- Grips both ends of an open GT2 belt against a flat clamp, so that the belt drives a gantry axis.
- Belt: 6 mm wide, 2 mm pitch, back 0.63 mm, 1.38 mm over the teeth, teeth down. The ends meet in the middle.
- Datum: belt centre line, clamp's underside.
- Clamp: 20 mm long, with two M3 clearance holes 10 mm to one side of the belt, 10 mm apart. Screws reach 4 to 5 mm below it.
- A wall runs 5.3 mm from the centre line on the other side.
- The belt's return run passes 13 mm below the clamp.
- Pull: up to 110 N on either end, reversing.
- 1,800 a year.

Friction alone would let a reversing belt creep, so the jaw holds it by its teeth. Eleven grooves at 2 mm pitch cross a 20 mm long block and hold four teeth of each end. The middle groove lies where the ends meet, and the outermost two are cut open by the block's end faces, so they have no wall for a tooth to pull against. At 110 N that is 27.5 N a tooth.

Depth sets the grip. The channel is 0.55 mm deep under a 0.63 mm back, and the grooves go to 1.3 mm under 1.38 mm of belt. Both squeeze it by 0.08 mm when the clamp closes.

The channel is 6.3 mm wide. A narrow lip shuts the belt in on the wall's side, and its outer face at 4.4 mm leaves 0.9 mm to the wall. The grooves run past the belt's edges, so the cutter's round ends don't touch the teeth.

I mill it from aluminium bar, 5 mm thick, which gives the M3 screws their thread in the jaw itself. No loose nuts are needed in a tight place. It is tumbled and anodised.

CAD program (CadQuery, mm):

```python
"""Belt jaw. Its grooves hold four teeth of each end of a belt, and its lip shuts them in."""

import cadquery as cq

SIDES = (-1, 1)
BELT_W = 6
JAW_L = 20
JAW_H = 5
JAW_SCREW = 10
JAW_PITCH = 10
JAW_GROOVES, JAW_GROOVE_W, JAW_DEPTHS = range(-10, 11, 2), 1.2, (0.55, 1.3)  # squeezes a GT2 belt, 0.63 of back and 1.38 over the teeth, by 0.08
JAW_CHANNEL, JAW_LIP = 6.3, 4.4

jaw = (
    cq.Workplane("XY", origin=(-JAW_SCREW - 4, 0, -JAW_H))
    .box(JAW_SCREW + 4 + JAW_LIP, JAW_L, JAW_H, centered=(False, True, False))
    .copyWorkplane(cq.Workplane("XY"))
    .pushPoints([(0, 0)])
    .rect(JAW_CHANNEL, JAW_L)
    .cutBlind(-JAW_DEPTHS[0])
    .pushPoints([(0, y) for y in JAW_GROOVES])
    .slot2D(BELT_W + JAW_GROOVE_W, JAW_GROOVE_W)
    .cutBlind(-JAW_DEPTHS[1])
    .pushPoints([(-JAW_SCREW, s * JAW_PITCH / 2) for s in SIDES])
    .hole(3)
)

result = jaw
```
